Between the body of a window robot and its turning disc there is a 2.6 mm gap that must hold a suction of 2,800 Pa on the inner side. The disc turns at 70 rpm in either direction, wet or dry, and its drive can spare about 0.1 N m for the seal. The body's underside is the datum. It has a centring ring 92 mm in outside diameter and 1.2 mm high. The disc's top face is flat from radius 42 mm to 53 mm and lies 2.6 mm below the datum. Six catches turn with the disc: they reach in over its edge to radius 53.2 mm and stand 1.8 mm above its top face, and the seal must stay clear of them. We fit 120,000 of these a year.

Drag decides this part, so only a thin edge may touch the disc. It is EPDM, self-lubricating, pressed in a mould that parts at the back of the lip, so that no flash lies on the sealing edge.

A heel 1.8 mm wide and 1.4 mm thick fits round the centring ring and is glued to the body. From it a 0.9 mm lip slopes outward and down to radius 52.4 mm. Unbent, it reaches 2.9 mm below the datum, so the disc bends it by 0.3 mm. Because it points outward, the outside air presses it onto the disc. I reckon on 1 N from bending and 1.8 N from suction: at a friction of 0.5 that drags 2.8 x 0.5 x 0.052 = 0.07 N m.

The part in CadQuery (millimetres):

```python
"""Disc seal. A thin, limp lip of self-lubricating EPDM, drawn unbent; only its edge touches the disc.
Bent by LIP_PRESS it presses with 1 N, and suction adds 1.8 N: at a friction of 0.5 it drags 0.07 N m."""

import cadquery as cq

BASE_Z = 19
DISC_TOP_Z = 16.4
SEAL_R, SEAL_HEEL, SEAL_T, LIP_R, LIP_T, LIP_PRESS = 46, 1.8, 1.4, 52.4, 0.9, 0.3


def turned(*profile):
    """A solid about Z from its half section (r, z)."""
    return cq.Workplane("XZ").polyline(profile).close().revolve(360, (0, 0), (0, 1))


LIP_Z = DISC_TOP_Z - LIP_PRESS - BASE_Z  # the lip's tip, from the base's underside

heel = SEAL_R + SEAL_HEEL
seal = turned((SEAL_R, 0), (heel, 0), (heel, LIP_T - SEAL_T), (LIP_R, LIP_Z + LIP_T), (LIP_R, LIP_Z), (heel, -SEAL_T), (SEAL_R, -SEAL_T))

result = seal
```
